Hold a 75 g depth camera, 90 × 25 × 25 mm, behind the front window of an indoor robot, steady enough that it keeps its aim as the robot rolls. The only support is the underside of a shelf: the camera's centre is 33 mm below it, and two M4 threads in the shelf, 60 mm apart, lie 18 mm behind the camera's back. The camera has two M3 threads in its back, 45 mm apart and 5 mm deep, and looks level and straight ahead; 20 robots are built each year.

A support above and a load in front call for a simple angle. One strip of 2 mm 5052 sheet is cut by laser and bent once; this alloy takes the 2 mm inner radius without cracking. Milling the same angle from solid would waste most of the block.

The angle is 90 mm wide, as wide as the camera, which keeps it stiff against twisting. The upright face reaches 43 mm down, 10 mm past the camera's centre, and carries two 3.4 mm holes, 45 mm apart, at 33 mm. M3 × 6 screws from behind pass the 2 mm sheet and enter the camera by 4 mm, short of the bottom of its threads.

The foot runs 26 mm back under the shelf. Its two 4.5 mm holes lie 18 mm from the face, well clear of the bend, so the M4 heads sit flat and a key reaches them from below.

The model, in CadQuery:

```python
"""Camera hanger."""

import cadquery as cq

CLEARANCE = {2.5: 2.9, 3: 3.4, 4: 4.5, 5: 5.5, 6: 6.6, 8: 9}
WINDOW_Z = 292
SHELF_Z = 325
HANGER_T = 2
HANGER_FOOT = 26
HANGER_SCREW_X = 30
CAMERA_PITCH = 45


def both_sides(points):
    return [(side * x, y) for side in (1, -1) for x, y in points]


def bent_angle(width, height):
    """A strip along x, bent to an angle with an inner radius of one thickness."""
    return (
        cq.Workplane("YZ")
        .polyline([
            (0, 0),
            (HANGER_FOOT, 0),
            (HANGER_FOOT, -HANGER_T),
            (HANGER_T, -HANGER_T),
            (HANGER_T, -height),
            (0, -height),
        ])
        .close()
        .extrude(width / 2, both=True)
        .edges(cq.selectors.NearestToPointSelector((0, HANGER_T, -HANGER_T)))
        .fillet(HANGER_T)
        .edges("|X and <Y and >Z")
        .fillet(2 * HANGER_T)
    )


def hanger(width, height, level, holes):
    """An angle on the shelf, drawn hanging: its face lies on y = 0 and looks to -y. Its holes stand in a row, by diameter."""
    part = (
        bent_angle(width, height)
        .copyWorkplane(cq.Workplane("XY"))
        .pushPoints(both_sides([(HANGER_SCREW_X, HANGER_FOOT - 8)]))
        .hole(CLEARANCE[4], HANGER_T)
    )
    for d, row in holes.items():
        part = (
            part.copyWorkplane(cq.Workplane("XZ"))
            .pushPoints([(x, level) for x in row])
            .hole(d, HANGER_T)
        )
    return part


CAMERA_HANGER = (90, SHELF_Z - WINDOW_Z + 10, WINDOW_Z - SHELF_Z, {CLEARANCE[3]: (-CAMERA_PITCH / 2, CAMERA_PITCH / 2)})

result = hanger(*CAMERA_HANGER)
```
